This is the hull of a pool-cleaning robot; all other parts hang on it. Origin: robot's middle, on the floor; x across, y forward, z up.
- Side faces at x ±161.5.
- Wheel bushings at y ±126, z 66: 15.2 mm pilots, M5 anchorage, and two 4.4 mm pegs each, 15 mm fore and aft of the axis.
- Drive pulleys at y 0, z 151: 314 N at x ±189. A quill up to 22 mm across passes through each centre.
- Track rollers at y ±69, z 149, out to x ±208.
- Motor unit on four seats at (±149, ±30), z 85.
- Bottom plate, 323 x 304 mm, at z 16; deck at z 228. Suction between them 6 kPa.
- Rope eyes at x ±87, z 157 on the rear face, y -200: 210 N each.
- Rear bumper, screws at x ±112 and ±148, z 254, its bosses starting at y -230: 420 N. Two foot screws at x ±95, z 194, their bosses starting at y -200.
- Arm stops in the side skirts, hollow from x ±222 at y ±57, z 60 to 77: 158 N each.
- Front bumper, screws at x ±45 and ±130, z 173, its bosses starting at y 226. Its pocket needs the front wall open within x ±107, from z 186 up.
- Side skirts, five screws each at x ±176; (y, z): (162, 167), (36, 181), (-160, 196), (27, 51), (-41, 80).
- Top shell, screws at (±207, -190) and (±210, 208), z 221. Deck, screws at x ±168.5, y -150, 0 and 170. Bottom plate, screws at x ±151, y ±55 and ±135.
- Drain covers on both end walls, y ±178, screws at x ±18, z 90. Floats on pegs at (±202, ±70), z 209.
- Cable in a 24 mm sleeve, through the rear wall's rim at x -43.
- Chlorinated water, sun; 3,000 a year.

So many axes must line up that I want them in one piece: an injection moulding in ASA, which stands sun and pool water. The tub is open at top and bottom, so one core forms the inside while slides form the walls. The side walls thin from 4.6 mm at the foot to 2.8 mm at z 205, which is the core's draft.

Each pulley gets a hollow spindle, 29 mm outside and 23 mm inside, so the quill passes. At its root, 314 N x 27.5 mm on 1,430 mm³ gives 6 MPa. It stands on crossed ribs that also stiffen the wall against suction. The track rollers get 16 mm posts.

For the arm stops, four braced gussets run from the wall out to x 232 and end inside the hollows, so the push goes into the hull and not into the skirts' screws. Behind the rear bumper's screws, a grid of ribs leads the lift into the side walls.

The model, in build123d:

```python
"""Chassis."""

import math
from build123d import *

WALL, DRAFT = 3, 1
SLIM_DRAFT = 0.6
FINE_DRAFT = 0.52
COVE, RIB_COVE = WALL / 2, 0.8  # inside corners between walls, and at the roots of ribs and bosses
GAP = 0.5  # between covers
PILOT = {4.2: 3.2, 3.5: 2.7, 2.9: 2.2}  # thread-forming screws
BOSS = {4.2: 8.5, 3.5: 7.5, 2.9: 6}
CLEAR = {2.9: 3.2, 3.5: 3.9, 4: 4.5, 4.2: 4.6, 5: 5.5, 6: 6.4}
SIDES = (-1, 1)
WHEEL_Y, WHEEL_Z = 126, 66
TRACK_X = 171
PULLEY_Z = 151
SPINDLE_D = 29
SPINDLE_BORE = 23
SPINDLE_END = 205
POST_AT, POST_D, POST_FOOT, POST_END = (69, 149), 16, TRACK_X - 3, 208
ECCENTRIC_D = 23.2
AXLE_PILOT = 15.2
LUG_Y = 15
INSERT_D = 7
MODULE, GEAR_TEETH, IDLER_TEETH, PINION_TEETH = 2, 48, 20, 19
IDLER_AT = MODULE * (GEAR_TEETH + IDLER_TEETH) / 2
ARM = IDLER_AT + MODULE * (IDLER_TEETH + PINION_TEETH) / 2
ROLLER_R = 39
ARM_DROP = math.degrees(math.asin((WHEEL_Z - ROLLER_R) / ARM))
ARM_LIFT, ARM_DROOP = 30, 5
LUG_ANGLE = 27
STOP_ANGLES = (ARM_DROP + LUG_ANGLE - ARM_LIFT, ARM_DROP - LUG_ANGLE + ARM_DROOP)  # the upper and the lower face of an arm's stop
SKIRT_X = 222
SKIRT_SCREWS = [(162, 167), (36, 181), (-160, 196), (27, 51), (-41, 80)]
SHELL_SCREWS = [(207, -190), (210, 208)]
NOSE_TOP = 189
NOSE_SCREWS, NOSE_STAND_OFF = [(130, 173), (45, 173)], 26
TAIL_Y = -219
TAIL_Z = 177
TAIL_SCREWS, TAIL_FOOT_SCREW, STAND_OFF = [(112, 254), (148, 254)], (95, 194), 30
CABLE_ENTRY = (-43, -222)
TUB_X, TUB_Y, TUB_FOOT, TUB_FLOOR_Y, TUB_CHIN = 161.5, 200, 16, 152, 178
TUB_WALL = 4.6  # at its foot; it thins with the draft
DECK_Z, EAR_X, EAR_Y = 228, 100, -170  # the deck lies on the rim, between two ears that carry the rear bumper
TUB_TOP = [(TUB_Y, DECK_Z), (EAR_Y, DECK_Z), (-TUB_Y, 265)]
DECK_SCREWS = [(168.5, y) for y in (-150, 0, 170)]
LINER_X = 107
LINER_Z = NOSE_TOP - 3
SHELF_Z, SHELF_BOSS_Z, SKIRT_BOSS_X, SIDE_RIB = 209, 221, 176, 5.7
RIB_Z, GUSSET_FOOT = 110, 40  # height of the side walls' long rib, and where the gussets under it begin
GUSSET_Y, GUSSET_END, GUSSET_THICK, GUSSET_LEAD, GUSSET_BRACE = 57, SKIRT_X + 10, 2, 1, 22  # behind the arms' stops
GATE_Y = 144.5
EYE_X = 87
EYE_Z = 157
EYE_HOLES = 10
DRAIN_SCREW = (18, 90)
DRAIN_INSERT = 5.9
DRAIN_COVER = (77, 54, 100, 7)
DRAIN_WINDOWS, DRAIN_WINDOW = (8, 21, 34, 47), (10, 62, 82)  # x; width, sill, top
SEAT = (149, 30)
SEAT_PILOT = 1
FLOOR_SCREWS = [(151, y) for y in (-135, -55, 55, 135)]
FLOAT_PEGS = (202, 70)
BOX_FOOT = 84
SLEEVE_OUTSIDE = 24


def slope(degrees):
    return math.tan(math.radians(degrees))


def bends(corners):
    """For each corner: its point, the ways into and out of it, and its radius if it has one."""
    spots = [Vector(c[0], c[1]) for c in corners]
    return [(at, (at - spots[k - 1]).normalized(), (spots[(k + 1) % len(spots)] - at).normalized(), corners[k][2:]) for k, at in enumerate(spots)]


def moved(corners, inset):
    """Corners (u, v) or (u, v, radius) of a closed outline, moved inward by inset."""
    hand = math.copysign(1, sum(at.cross(following).Z for (at, *_), (following, *_) in zip(bends(corners), bends(corners[1:] + corners[:1]))))
    result = []
    for at, before, after, radius in bends(corners):
        at += Vector(0, 0, hand).cross(before + after) * (inset / (1 + before.dot(after)))
        convex = math.copysign(1, before.cross(after).Z * hand)
        result.append((at.X, at.Y, *(max(r - convex * inset, 0.3) for r in radius)))
    return result


def outline(corners, inset=0.0):
    """A closed wire of lines and arcs through the corners, moved inward by inset."""
    turns = []
    for (u, v, *radius), (_, before, after, _) in zip(moved(corners, inset), bends(corners)):
        at, half = Vector(u, v), math.acos(min(before.dot(after), 1)) / 2
        arcs = [[at - before * (r * math.tan(half)), at + (after - before).normalized() * (r / math.cos(half) - r), at + after * (r * math.tan(half))]
                for r in radius]
        turns += arcs or [[at]]
    edges = []
    for turn, following in zip(turns, turns[1:] + turns[:1]):
        edges += [Edge.make_three_point_arc(*turn)] if len(turn) == 3 else []
        edges += [Edge.make_line(turn[-1], following[0])] if (turn[-1] - following[0]).length > 1e-6 else []
    return Wire(edges)


def stack(corners, levels, plane=Plane.XY):
    """A solid through one outline at several (height, inset) levels."""
    return Solid.make_loft([plane * Pos(0, 0, z) * outline(corners, inset) for z, inset in levels], ruled=True)


def prism(corners, start, end, draft=0.0, inset=0.0, plane=Plane.XY):
    """An outline drawn from start to end; a positive draft narrows it toward the end."""
    if draft:
        return stack(corners, [(start, inset), (end, inset + abs(end - start) * slope(draft))], plane)
    return Solid.extrude(Face(plane * Pos(0, 0, start) * outline(corners, inset)), plane.z_dir * (end - start))


def rect(u0, u1, v0, v1, r=0):
    return [(u, v, r) if r else (u, v) for u, v in ((u0, v0), (u1, v0), (u1, v1), (u0, v1))]


def doubled(half):
    """The corners of one half, and their mirror image."""
    return [*half, *((-u, *rest) for u, *rest in reversed(half))]


def block(x0, x1, y0, y1, z0, z1):
    return prism(rect(x0, x1, y0, y1), z0, z1)


def rod(d, start, end, at=(0, 0), draft=0.0, plane=Plane.XY):
    """A round of diameter d at start; a positive draft narrows it toward the end."""
    base = Plane(plane.from_local_coords((*at, start)), plane.x_dir, plane.z_dir * math.copysign(1, end - start))
    length = abs(end - start)
    return Solid.make_cone(d / 2, d / 2 - length * slope(draft), length, base) if draft else Solid.make_cylinder(d / 2, length, base)


def boss(screw, start, end, at=(0, 0), plane=Plane.XY):
    """A boss for a thread-forming screw, from its free end to its root."""
    return rod(BOSS[screw], start, end, at, -SLIM_DRAFT, plane)


def pilot(screw, start, end, at=(0, 0), plane=Plane.XY):
    return rod(PILOT[screw] + 0.1, start, end, at, FINE_DRAFT, plane)


def inside_corners(part):
    """The edges at which two faces meet in a sharp inside corner."""
    sides = {}
    for face in part.faces():
        for edge in face.edges():
            sides.setdefault(edge, []).append(face.normal_at(edge @ 0.5))
    return ShapeList(edge for edge, normals in sides.items() if normals[0].cross(normals[-1]).dot(edge % 0.5) < -0.7)


def level(edges, axis, at):
    """Those of the edges whose middles lie at that place along the axis."""
    return edges.filter_by_position(axis, at - 0.05, at + 0.05)


def both(*shapes):
    return [copy for shape in shapes for copy in (shape, shape.mirror(Plane.YZ))]


def mirrored(spots):
    return [(s * u, v) for s in SIDES for u, v in spots]


ACROSS = Plane.YZ  # corners are (y, z), heights are x
AFT = Plane.XZ  # corners are (x, z), heights are -y


def tub_inside(z):
    """The x of the side wall's inner face at that height."""
    return TUB_X - TUB_WALL + (z - TUB_FOOT) * slope(0.55)


def end_inside(z):
    """The y of the upper end walls' inner faces."""
    return TUB_Y - 4 + (z - 140) * slope(0.55)


def chin_inside(z):
    return TUB_CHIN - 3.6 + (z - 48) * slope(DRAFT)


def tub_room():
    corners = [(TUB_FLOOR_Y - 4.5, TUB_FOOT), (chin_inside(49), 49, 26), (chin_inside(107), 107, 23), (end_inside(141), 141, 17),
               (end_inside(320), 320),
               (-end_inside(320), 320), (-end_inside(141), 141, 17), (-182.6, 106, 33), (-178.6, 61, 57), (4.5 - TUB_FLOOR_Y, TUB_FOOT)]
    half, _, top, _ = DRAIN_COVER
    behind_drain = stack(rect(-half - 4, half + 4, -200, -chin_inside(49), 2), [(30, -19 * slope(DRAFT)), (top + 4, (top - 45) * slope(DRAFT))])
    sides = prism(doubled([(tub_inside(0), 0), (tub_inside(330), 330)]), -220, 220, plane=AFT)
    room = (prism(corners, -170, 170, plane=ACROSS) & sides).solid()
    return room.fillet(COVE, [edge for edge in room.edges() if abs(edge.center().X) > 1 and TUB_FOOT + 1 < edge.center().Z < 319]) - behind_drain


def drain_holes():
    """Windows and screw holes in both end walls, and the flat recess for the rear cover."""
    (half, foot, top, _), (wide, sill, lintel) = DRAIN_COVER, DRAIN_WINDOW
    holes = both(*(prism(rect(x - wide / 2, x + wide / 2, sill, lintel, 2), -TUB_CHIN, -TUB_CHIN + 6, 2, plane=AFT) for x in DRAIN_WINDOWS),
                 rod(DRAIN_INSERT - 0.06, -TUB_CHIN, -170, DRAIN_SCREW, FINE_DRAFT, AFT))
    return [*holes, *(hole.mirror(AFT) for hole in holes), prism(rect(-half, half, foot - 6, top, 4.5), TUB_CHIN, TUB_Y - 6, -2, -GAP, AFT)]


def end_notches():
    """In the end walls: room for the front bumper's pocket, for the deck between the ears, and for the cable's sleeve."""
    x, r = CABLE_ENTRY[0], SLEEVE_OUTSIDE / 2 - 0.4
    cable = [(x - r, DECK_Z - 15.6, r - 0.2), (x + r, DECK_Z - 15.6, r - 0.2), (x + r + 0.2, DECK_Z + 1), (x - r - 0.2, DECK_Z + 1)]
    return [prism(doubled([(LINER_X, LINER_Z), (LINER_X + 1.5, 320)]), -180, -TUB_Y, plane=AFT),
            prism(doubled([(EAR_X, DECK_Z), (EAR_X + 1.5, 320)]), 180, TUB_Y, plane=AFT), prism(cable, 180, TUB_Y, plane=AFT)]


def seat_cores():
    return both(*(rod(8, TUB_FOOT, BOX_FOOT - 17, (SEAT[0], s * SEAT[1]), SLIM_DRAFT) for s in SIDES))


def ear_ribs():
    """Behind one ear: a grid that leads the pull of the carrying grip from the stand-offs into the side wall and the ledge."""
    (inner, z), (outer, _) = TAIL_SCREWS
    deep = TUB_Y + STAND_OFF - 3
    profile = prism([(-TUB_Y + 1, TAIL_Z - 2), (TAIL_Y + 3, TAIL_Z - 2), (-deep, z - 30), (-deep, z + 4), (-TUB_Y + 1, z + 6)], 0, TUB_X, plane=ACROSS)
    ribs = [*(rect(x - 1.3, x + 1.3, TAIL_Z - 3, z) for x in (inner, outer, TUB_X - 1.6)),
            *(rect(inner, TUB_X - 1, v - 1.3, v + 1.3) for v in (z, z - 36))]
    with BuildPart() as ear:
        add([block(EAR_X + 3, TUB_X + 0.6, -TUB_Y, 1 - TUB_Y, TAIL_Z - 6, z + 8),
             *(prism(rib, TUB_Y - 1, deep + 1, SLIM_DRAFT, plane=AFT) & profile for rib in ribs),
             *(rod(9.5, TUB_Y + STAND_OFF, TUB_Y, at, -SLIM_DRAFT, AFT) for at in TAIL_SCREWS)])
        fillet(level(inside_corners(ear), Axis.Y, -TUB_Y), RIB_COVE)
    return ear.part


def stop_gusset(end):
    """Its tip lies in the hollow of an arm's stop, and leads the push of a stalled brush past the skirt's screws into the wall.."""
    y, half = end * GUSSET_Y, GUSSET_THICK / 2
    top, foot = (WHEEL_Z + (WHEEL_Y - GUSSET_Y - half) * slope(angle) + s * (WALL + GAP) for angle, s in zip(STOP_ANGLES, SIDES))
    neck, lead = SKIRT_X - 1, GUSSET_END - GUSSET_LEAD
    taper = (lead - neck) * slope(DRAFT)
    lower, upper = ([(TUB_X, root), (TUB_X + SIDE_RIB, root + s * SIDE_RIB * slope(DRAFT)), (neck, tip), (lead, tip + s * taper),
                     (GUSSET_END, tip + s * (taper + GUSSET_LEAD))] for root, tip, s in ((GUSSET_FOOT, foot, 1), (RIB_Z, top, -1)))
    with BuildPart() as gusset:
        add(prism(rect(y - half, y + half, TUB_FOOT, SHELF_Z), GUSSET_END, TUB_X, -FINE_DRAFT, plane=ACROSS))
        add(prism([*lower, *upper[::-1]], -WHEEL_Y, WHEEL_Y, plane=AFT), mode=Mode.INTERSECT)
        # a brace keeps the tip from sliding off the stop's slanted faces
        add(prism(rect(-WHEEL_Y, WHEEL_Y, WHEEL_Z - half, WHEEL_Z + half), neck, TUB_X, -FINE_DRAFT, plane=ACROSS)
            & prism([(TUB_X, y), (neck, y), (TUB_X, y - end * GUSSET_BRACE)], GUSSET_FOOT, RIB_Z))
        add(block(TUB_X - 1, TUB_X, y - GUSSET_BRACE - WALL, y + GUSSET_BRACE + WALL, GUSSET_FOOT - WALL, RIB_Z + WALL))
        fillet(inside_corners(gusset), RIB_COVE)
    return gusset.part


def side_ribs(corners):
    """The face of the right wall: the pulley's spindle and the roller posts on crossed ribs, ribs against the suction, and skirt bosses."""
    spindle, *posts = (Plane((0, y, z), (0, 1, 1), (1, 0, 0)) for y, z in ((0, PULLEY_Z), *mirrored([POST_AT])))
    ribs = [*((rect(y - 1.3, y + 1.3, RIB_Z, SHELF_Z - 2, 1.2), SIDE_RIB) for y in (-POST_AT[0], 0, POST_AT[0])),
            *((rect(y - 1.3, y + 1.3, TUB_FOOT + 6, SHELF_Z - 2, 1.2), SIDE_RIB - 0.2) for y in (-92, 92)),
            (rect(-175, 175, RIB_Z - 1.3, RIB_Z + 1.3, 1.2), SIDE_RIB - 0.4), (rect(-92, 92, PULLEY_Z - 1.3, PULLEY_Z + 1.3, 1.2), SIDE_RIB - 0.6)]
    with BuildPart() as face:
        add([prism(corners, TUB_X - 1, TUB_X, inset=0.5, plane=ACROSS), rod(SPINDLE_D, TUB_X, SPINDLE_END, draft=FINE_DRAFT, plane=spindle),
             *(rod(POST_D + 0.14, TUB_X, POST_END, draft=SLIM_DRAFT, plane=at) for at in posts),
             *(rod(ECCENTRIC_D + 7, TUB_X, POST_FOOT, draft=DRAFT, plane=at) - rod(ECCENTRIC_D + 2.4, TUB_X, POST_FOOT, draft=-DRAFT, plane=at)
               for at in posts),
             *(prism(rib, TUB_X, TUB_X + high, DRAFT, plane=ACROSS) for rib, high in ribs),
             *(boss(3.5, SKIRT_BOSS_X, TUB_X, at, ACROSS) for at in SKIRT_SCREWS)])
        fillet(level(inside_corners(face), Axis.X, TUB_X), RIB_COVE)
    return face.part


corners = [(TUB_FLOOR_Y, TUB_FOOT), (TUB_CHIN, 48, 30), (TUB_CHIN, 106, 20), (TUB_Y, 140, 20), *TUB_TOP, (-TUB_Y, 140, 20), (-186, 105, 30),
           (-182, 60, 60), (-TUB_FLOOR_Y, TUB_FOOT)]
wheels, posts, spindle = mirrored([(WHEEL_Y, WHEEL_Z)]), mirrored([POST_AT]), (0, PULLEY_Z)
ribs, ear, gussets = side_ribs(corners), ear_ribs(), [stop_gusset(end) for end in SIDES]
with BuildPart() as chassis:
    add(prism(corners, -TUB_X, TUB_X, plane=ACROSS))
    # shelves over the tracks, the walls above them, and the wings and ledge under the rear bumper
    add(both(prism([(TUB_X - 1, SHELF_Z - 3.5), (SKIRT_X - 1, SHELF_Z - 2.6), (SKIRT_X - 1, SHELF_Z), (TUB_X - 1, SHELF_Z)], -215, TUB_Y,
                   plane=AFT),
             prism([(TUB_X - 1, SHELF_Z), (TUB_X + 1.2, SHELF_Z), (TUB_X + 0.3, 300), (TUB_X - 1, 300)], -TUB_Y, TUB_Y,
                   plane=AFT) & prism(corners, 150, 170, plane=ACROSS),
             prism(rect(-TUB_Y - 2, 3.6 - TUB_Y, 151, SHELF_Z - 1), TUB_X - 1, SKIRT_X - 1, SLIM_DRAFT, plane=ACROSS)
             & block(0, SKIRT_X, -TUB_Y, 0, 0, SHELF_Z)))
    fillet([edge for edge in inside_corners(chassis) if edge.length > 20 and edge.center().Z < SHELF_Z + 1], COVE)
    add(prism(rect(1 - SKIRT_X, SKIRT_X - 1, TAIL_Z - 3.5, TAIL_Z - GAP), TUB_Y, -TAIL_Y, SLIM_DRAFT, plane=AFT))
    fillet(level(inside_corners(chassis), Axis.Y, -TUB_Y), COVE)
    add(both(block(EYE_X - 6, EYE_X + 6, -TUB_Y - 3, -TUB_Y, EYE_Z, TAIL_Z - 3.5)), mode=Mode.SUBTRACT)  # flat seats for the rope eyes
    add(both(ribs, ear, *(rod(AXLE_PILOT, TUB_X, TUB_X + 5, at, DRAFT, ACROSS) for at in wheels)))
    add(both(*gussets))
    add(tub_room(), mode=Mode.SUBTRACT)
    add(end_notches(), mode=Mode.SUBTRACT)
    add(both(rod(SPINDLE_BORE, TUB_X - TUB_WALL, SPINDLE_END, spindle, -FINE_DRAFT, ACROSS),
             *(rod(POST_D - 5, POST_END, TUB_X + 1, at, FINE_DRAFT, ACROSS) for at in posts),
             *(rod(INSERT_D - 0.2, TUB_X - TUB_WALL - 1, TUB_X + 6, at, -FINE_DRAFT, ACROSS) for at in posts + wheels),
             *(rod(4.6, TUB_X, 150, (y + s * LUG_Y, z), SLIM_DRAFT, ACROSS) for y, z in wheels for s in SIDES),
             *(pilot(3.5, SKIRT_BOSS_X, TUB_X - 1, at, ACROSS) for at in SKIRT_SCREWS)), mode=Mode.SUBTRACT)
    # on the shelves: bosses for the shell and the deck, and pegs for the floats
    pegs = [(FLOAT_PEGS[0], s * FLOAT_PEGS[1]) for s in SIDES]
    add(both(*(boss(4.2, SHELF_BOSS_Z, SHELF_Z, at) for at in SHELL_SCREWS), *(boss(3.5, DECK_Z, SHELF_Z, at) for at in DECK_SCREWS),
             *(rod(14, SHELF_Z, SHELF_Z + 20, at, DRAFT) - rod(10, SHELF_Z + 20, SHELF_Z, at, DRAFT) for at in pegs)))
    add(both(*(pilot(4.2, SHELF_BOSS_Z, SHELF_Z - 4, at) for at in SHELL_SCREWS),
             *(pilot(3.5, DECK_Z, SHELF_Z, at) for at in DECK_SCREWS)), mode=Mode.SUBTRACT)
    fillet([edge for edge in level(inside_corners(chassis), Axis.Z, SHELF_Z) if abs(edge.center().X) > SKIRT_BOSS_X], RIB_COVE)
    # inside: a pad for the gate, seats of the motor unit, and bosses for the bottom plate
    add(prism(rect(-4, 4, 1 - TUB_FLOOR_Y, 4 - GATE_Y, 3), TUB_FOOT, TUB_FOOT + 4, DRAFT))
    seats, seat_top = [(SEAT[0], s * SEAT[1]) for s in SIDES], BOX_FOOT + SEAT_PILOT
    add(both(*(rod(12.6, TUB_FOOT, BOX_FOOT - 14, at, SLIM_DRAFT) for at in seats), *(boss(4.2, seat_top, BOX_FOOT - 14, at) for at in seats),
             *(boss(4.2, TUB_FOOT + 16, TUB_FOOT, at) for at in FLOOR_SCREWS),
             *(prism(rect(x + 3, TUB_X - 2, y - 1.5, y + 1.5), TUB_FOOT, TUB_FOOT + high, 0.55)
               for spots, high in ((seats, 52), (FLOOR_SCREWS, 15)) for x, y in spots)))
    add([*seat_cores(), *both(*(pilot(4.2, seat_top, BOX_FOOT - 18, at) for at in seats),
                              *(pilot(4.2, TUB_FOOT, TUB_FOOT + 16, at) for at in FLOOR_SCREWS))], mode=Mode.SUBTRACT)
    # through the end walls: bumper screws, rope eyes, drains
    rear = [TAIL_FOOT_SCREW, *((EYE_X, EYE_Z + s * EYE_HOLES) for s in SIDES)]
    stand_offs = [*((TUB_Y, STAND_OFF, at) for at in TAIL_SCREWS), *((-TUB_Y, -NOSE_STAND_OFF, at) for at in NOSE_SCREWS)]
    add(both(*(rod(9.5, -TUB_Y - NOSE_STAND_OFF, -TUB_Y, at, -SLIM_DRAFT, AFT) for at in NOSE_SCREWS)))
    add([*drain_holes(), *both(*(rod(CLEAR[4.2], wall * 0.97, wall + reach, at, -SLIM_DRAFT, AFT) for wall, reach, at in stand_offs),
                               *(rod(CLEAR[4.2], TUB_Y, 190, at, SLIM_DRAFT, AFT) for at in rear))], mode=Mode.SUBTRACT)

result = chassis.part
```
